- Holds one ultrasonic sensor behind a round port in the painted skin of a mobile robot.
- Datum: outer face of the skin; depths run inwards.
- Skin: ABS, about 3 mm thick, slightly curved, with a 22 mm hole. No screws may show.
- Sensor: 16 mm across and 14 long. Its front must lie 5 mm deep, so that knocks miss it; its two leads leave at the back.
- Sensor's rubber sleeve: 18.9 mm outside when free, 13 long, level with the sensor's back. It must be gripped, yet pull out forwards for a new sensor.
- The sound must leave without striking an edge.
- Visible from outside, so it needs a clean white rim.
- Eight per robot, 800 a year.

From outside, only a thin white ring should show. A spigot of 21.8 mm fills the 22 mm hole and ends 0.8 mm below the skin. Behind the skin the seat widens to 26 mm, so it cannot be pushed out through the hole. That shoulder lies 5 mm deep, some 2 mm behind the skin, which leaves room for the curve and the glue. But nothing on the seat sets its own depth: pushed in until the shoulder touches, it would stand 1.2 mm proud of the skin and bring the sensor to 3 mm instead of 5. A stop on the shoulder would not cure that, since it would follow the skin's inner face, whose depth varies with thickness and curve. So I bond the seat with a gauge that measures from the outer face: an acetal disc of 26 mm that rests on the skin, with a step of 21.8 mm that reaches 0.8 mm into the hole. The disc is only 2 mm wider than the hole all round, so the curve hardly lifts it. Its 16 mm stem ends 18 mm below the skin, 1 mm short of the seat's lip, and carries a spare sensor sleeve that grips the bore. The seat is pushed onto it from inside until the rim meets the step. Masking tape holds the disc down on the skin until the glue has set; then the gauge pulls out forwards, as a sensor does. Eight gauges serve one robot at a time.

The bore is 18.6 mm, so the sleeve is squeezed by 0.3 mm and holds by its own grip. A lip at the back, with a 14 mm hole for the leads, stops sensor and sleeve at the right depth. In front of the sensor the bore opens to 20 mm, so the sound meets a slope and no step.

I print it in resin. The rim is only 0.9 mm thick and it shows, and resin gives a fine surface for paint without paying for a mould.

CAD program (CadQuery, mm):

```python
"""Sensor seat. z points out of the skin. A gauge on the skin holds the rim 0.8 deep while the glue sets."""

import cadquery as cq

PORT_D = 20
PORT_HOLE = 22
SLEEVE_SEAT = 18.6
SONAR_SUNK = 5
SONAR_L = 14


def turned(profile):
    """A solid of revolution about z from (radius, height) corners."""
    return cq.Workplane("XZ").polyline(profile).close().revolve(360, (0, 0, 0), (0, 1, 0))


end, spigot, seat = -SONAR_SUNK - SONAR_L, PORT_HOLE / 2 - 0.1, SLEEVE_SEAT / 2

result = turned([(PORT_D / 2, -0.8), (spigot, -0.8), (spigot, -5), (13, -5), (13, end - 2), (7, end - 2), (7, end), (seat, end), (seat, -4)])
```
